An operator changes a soldering tip by undoing this piece with one spanner. Take the end face of the iron's stainless barrel as datum. The barrel has an M16 x 1 male thread, 6.5 mm long, starting at that face with a 0.6 mm chamfer. Against the face sits the flange of a thin stainless sleeve, 14.8 mm in diameter and 3.5 mm thick; below the flange the sleeve is 13 mm in diameter and goes on toward the tip, which it holds. This piece draws the flange tight, at the sleeve's cool end but still warm, many times in its life. On one side a swivel for the wire nozzle stands 13 mm from the axis. Each machine has two irons, so 400 are needed a year.

Stainless on stainless tends to seize when warm, so the nut is brass C360, which also turns and taps quickly. It comes from bar on the lathe, and the flats are milled.

The outside is 20 mm in diameter and 12 mm long, 3 mm clear of the swivel. A floor 2.5 mm thick, with a 13.1 mm hole, passes the sleeve and bears on its flange. Above it a 15 mm recess clears the flange by 0.1 mm all round; the hole in the floor, with 0.05 mm round the sleeve, keeps it central. The M16 x 1 thread is 7 mm deep from the top, and about 5.4 mm of it engages past the barrel's chamfer. The nut ends 0.5 mm short of the thread's end on the barrel, so it tightens on the flange.

Six flats, 18 mm across and 7 mm high above the chamfer at the lower end, let the spanner work from the free sides. Where they overlap the thread only 1 mm of wall remains, so it should be tightened gently.

CAD program (FreeCAD, mm):

```python
"""Sleeve nut. Screws on the barrel, at the sleeve's cool end.
The barrel's end face lies at z = -95, and the tip points toward -z."""

import FreeCAD as App
import Part
from FreeCAD import Vector

BARREL_Z = (-95, 29)
SLEEVE_THREAD = (16, 1)
NUT_D, NUT_FLATS, NUT_Z, SLEEVE_D, SLEEVE_Z = 20, 18, (-101, -89), 13, (-118, BARREL_Z[0])
SLEEVE_FLANGE = 3.5


def turned(profile):
    """A revolve of (radius, z) corners about z."""
    points = [Vector(r, 0, z) for r, z in profile]
    face = Part.Face(Part.makePolygon(points + points[:1]))
    return face.revolve(Vector(0, 0, 0), Vector(0, 0, 1), 360)


def nut_profile():
    (low, top), r, bore, thread, seat = NUT_Z, NUT_D / 2, SLEEVE_D / 2 + 0.05, SLEEVE_THREAD[0] / 2, SLEEVE_Z[1] - SLEEVE_FLANGE
    core = thread - SLEEVE_THREAD[1] / 2
    return [(bore, low), (r - 2, low), (r, low + 2), (r, top - 0.5), (r - 0.5, top), (thread, top), (thread, top - 7), (core, top - 7), (core, seat), (bore, seat)]


low, top = NUT_Z
nut = turned(nut_profile())
flat = Part.makeBox(3, NUT_D, top - low - 4, Vector(NUT_FLATS / 2, -NUT_D / 2, low))
for i in range(6):
    nut = nut.cut(flat.rotated(Vector(0, 0, 0), Vector(0, 0, 1), 60 * i))

result = nut.removeSplitter()
Part.show(result)
```
